A disinfection robot carries 8 litres of dilute hydrogen peroxide in the middle of its tower. Origin on the tower's axis at the tank's underside, front −y, mm; bearings run from the front toward +x.

- It goes in and out between two front posts, 132 apart.
- Lamp bays limit it to 122 from the axis at bearings 60, 180 and 300; equipment panels to 114 at 120 and 240. The front cover is at y −180.
- A shelf lies 330 up, with foam under it. The shelf is open round the filler.
- Filler: 54 mm bung at (0, −113), its mouth 346 up, behind a door.
- Through the top, in rubber grommets: 14 mm overflow at (0, −23), hole 19; suction pipe and level probe at (∓40, −88), holes 10.
- It stands on four 20 mm square feet at (±32, −80) and (±32, 55).
- No leak path below the liquid. 200 a year.

HDPE resists dilute peroxide, and rotational moulding makes a closed hollow tank in one piece, with no seam to leak and a modest mould. That suits 200 a year.

The plan stays within what the neighbours leave, and only its width is tight. It is 128 mm wide, 2 mm clear of each post on the way in. It runs from y −158 to +92 and tapers toward the front, where the two lamp bays close in. With a 4 mm wall the inside is about 269 cm². At 314 mm of inside height that holds 8.4 litres: the 8 asked for, and some air.

The process likes soft corners, so the plan's corners have radii of 30 mm or more, and the top and bottom edges 10 mm.

Every opening is in the top. The filler neck is 64 mm outside and 24 mm high, and its mouth is routed to 54 mm. The three ports are drilled, with small lead-ins so the grommets push in undamaged.

The model, in FreeCAD:

```python
"""Tank. 8 litres, and 0.4 of air above them. The mouth stands behind the door, and no opening lies under the liquid."""

import math

import FreeCAD as App
import Part
from FreeCAD import Vector

TANK_LINE = [(0, -158), (46, -158, 44), (64, -70, 120), (64, 92, 30), (0, 92)]  # half the plan; it passes between the posts
TANK_H = 322
TANK_WALL = 4
TANK_EDGE = 10
FILLER_Y, FILLER_D, FILLER_BORE, FILLER_H = -113, 64, 54, 24
GLAND_HOLE = 10
OVERFLOW_HOLE = 19
OVERFLOW_Y = -23
SUCTION_AT = (-40, -88)
PROBE_AT = (40, -88)
LEAD_IN = 0.5


def outline(points):
    """A polygon; the third number rounds that corner."""
    corners = []
    for before, (x, y, radius), after in zip(points[-1:] + points[:-1], points, points[1:] + points[:1]):
        corner = Vector(x, y, 0)
        u = (Vector(before[0], before[1], 0) - corner).normalize()
        v = (Vector(after[0], after[1], 0) - corner).normalize()
        half = u.getAngle(v) / 2
        length = radius / math.tan(half)
        middle = corner + (u + v).normalize() * (radius / math.sin(half) - radius)
        corners.append((corner + u * length, middle, corner + v * length))
    edges = []
    for arc, following in zip(corners, corners[1:] + corners[:1]):
        edges.append(Part.Arc(*arc).toShape())
        edges.append(Part.LineSegment(arc[2], following[0]).toShape())
    return Part.Face(Part.Wire(edges))


def both_sides(points):
    """The right half of an outline, with its mirror image."""
    return [*points, *[(-p[0], *p[1:]) for p in reversed(points)]]


def inset(points, depth):
    """The open line that runs at this depth to the left of the given one, with its radii to suit."""
    ways = [Vector(b[0] - a[0], b[1] - a[1], 0).normalize() for a, b in zip(points, points[1:])]
    line = []
    for p, u, v in zip(points, [ways[0], *ways], [*ways, ways[-1]]):
        step = Vector(-u.y - v.y, u.x + v.x, 0) * (depth / (1 + u.dot(v)))
        line.append((p[0] + step.x, p[1] + step.y, *[r - depth for r in p[2:]]))
    return line


def drill(shape, place, d, depth):
    """A hole down into the shape."""
    return shape.cut(Part.makeCylinder(d / 2, depth, place, Vector(0, 0, -1)))


def lead_in(shape, place, d):
    """Chamfers the mouth of a hole that something is pushed into."""
    base = place - Vector(0, 0, 2 * LEAD_IN)
    return shape.cut(Part.makeCone(d / 2 - LEAD_IN, d / 2 + LEAD_IN, 2 * LEAD_IN, base))


def tank_plan(depth):
    return outline(both_sides(inset(TANK_LINE, depth)[1:-1]))


def tank_form(depth):
    plan = tank_plan(depth).translated(Vector(0, 0, depth))
    form = plan.extrude(Vector(0, 0, TANK_H - 2 * depth))
    form = form.makeFillet(TANK_EDGE - depth, [e for e in form.Edges if e.BoundBox.ZLength < 1])
    neck = Part.makeCylinder(FILLER_D / 2 - depth, FILLER_H + 10 - depth, Vector(0, FILLER_Y, TANK_H - 10))
    form = form.fuse(neck).removeSplitter()
    if depth:  # the melt lies evenly round the neck's root
        root = [e for e in form.Edges
                if len(e.Vertexes) == 1 and abs(e.CenterOfMass.z - (TANK_H - depth)) < 0.01]
        form = form.makeFillet(depth + 1, root)
    return form


def tank_ports():
    return [((0, OVERFLOW_Y), OVERFLOW_HOLE), (SUCTION_AT, GLAND_HOLE), (PROBE_AT, GLAND_HOLE)]


part = tank_form(0).cut(tank_form(TANK_WALL))
part = drill(part, Vector(0, FILLER_Y, TANK_H + FILLER_H), FILLER_BORE, TANK_WALL + 2)
for (x, y), d in tank_ports():
    part = drill(part, Vector(x, y, TANK_H), d, TANK_WALL + 2)
    part = lead_in(part, Vector(x, y, TANK_H), d)

result = part
Part.show(result)
```
